Each of a toy robot's two short arms is a hollow box: an inner plate, a black hand, and this silver outer cover. One cover must serve left and right, 400,000 a year.

Datum: where the shoulder's axis crosses the joint with the plate. z runs up along the arm, y outward.

The plate's half width is 4.2 at z −17.5, 4.5 from −13 to −6, 4.3 at 0, 3.6 at 2.5, 2.1 at 4.2 and 0.6 at 4.8. A land 0.5 high stands on it, 1.3 inside its edge.

The hand meets the arm at z −17.5, on a plane that tips 1° with y. There it is 8.4 wide and stands 4.6 out from the joint. A 2.8 mm round tenon on it, 2.8 long, enters the arm with its centre at y 1.95.

The hand may be pulled with 10 N.

The cover gives the arm its look and, with the plate, closes it into a stiff box. It is ABS, moulded square to the joint and painted silver. The gate sits on the joint face, where the plate hides it.

The form is symmetric across its width, so the same piece fits both arms. It grows from 3.4 mm high at the shoulder to 4.6 at the wrist, where it meets the hand flush. The skin leans 1.5° from the joint for release.

The wall is 1.1 mm. That leaves 0.2 mm beside the plate's land, which places the cover while the solvent sets. At the wrist the hollow is about 3.5 mm high. The tenon's top lies at 1.95 + 1.4 = 3.35, so it fits with little play in y. Sideways nothing guides it: the hollow is about 6.2 wide against the tenon's 2.8, and the hand can slip almost 1 mm to either side before the tenon meets the curve of the roof. By itself, then, the cover doesn't keep the hand flush. Ribs beside the tenon wouldn't cure that: it is round, so the hand could still turn between them. The hand is therefore glued in a nest that holds it and the cover by their skins, in line, until the solvent has set. At 400,000 arms a year that takes several nests, all alike. The wrist end stays open, and needs no slide.

The model, in build123d:

```python
"""Arm shell."""

import functools
import math
from build123d import *

DRAFT = 1  # degrees by which the wrist's end face tips, for release
LEAN = 1.5  # degrees by which a skin leans in from its seam
LEAD = 0.3  # how far the hollow is cut past the joint, so that it opens cleanly
ARM_ROWS = [(-22.1, 0.6, 0.7), (-21.5, 2.1, 2.5), (-20, 3.5, 3.9), (-17.5, 4.2, 4.6), (-13, 4.5, 4.6), (-6, 4.5, 4), (0, 4.3, 3.4), (2.5, 3.6, 2.8), (4.2, 2.1, 1.6), (4.8, 0.6, 0.5)]
ARM_FULL = 2.5
WRIST = -17.5  # the hand is glued on here, in a nest that keeps the skins in line
ARM_WALL = 1.1


def tan(degrees):
    return math.tan(math.radians(degrees))


def half_section(z, half_w, depth, full, y=0.0):
    """Half an outline at height z, from the seam at y out to depth; it leans in from the seam, for draft."""
    lean, points = tan(LEAN) * abs(depth), []
    for k in range(13):
        c, s = math.cos(k * math.pi / 12), math.sin(k * math.pi / 12)
        r = (abs(c) ** full + abs(s) ** full) ** (-1 / full)
        points.append(Vector(r * c * (half_w - lean * r * s), y + r * s * depth, z))
    ways = [Vector(-lean, way * depth) * (math.pi / 12) for way in (1, -1)]
    curve = Edge.make_spline(points, ways, parameters=list(range(13)), scale=False)
    return Wire([curve, Edge.make_line(points[-1], points[0])])


def half_loft(rows, side, full, inset=0.0, past=0.0, count=24):
    """A smooth half body through rows (z, half width, depth), inset under its skin and reaching past its seam."""
    rail, sections = Edge.make_spline([Vector(row) for row in rows]), []
    for k in range(count + 1):
        (z, half_w, depth), way = rail.position_at(k / count), rail.tangent_at(k / count)
        rise, shrink = (inset * v / math.hypot(way.X, way.Y) for v in (way.Y, way.X))
        sections.append(half_section(z + rise, half_w - shrink, side * (depth - shrink + past), full, -side * past))
    return Solid.make_loft(sections)


WRIST_PLANE = Plane((0, 0, WRIST), z_dir=(0, -tan(DRAFT), 1))


@functools.cache
def arm_outer(inset=0.0, past=0.0):
    return half_loft(ARM_ROWS, 1, ARM_FULL, inset, past)


with BuildPart() as shell:
    add(arm_outer())
    add(arm_outer(ARM_WALL, LEAD), mode=Mode.SUBTRACT)
    split(bisect_by=WRIST_PLANE)

result = shell.part
```
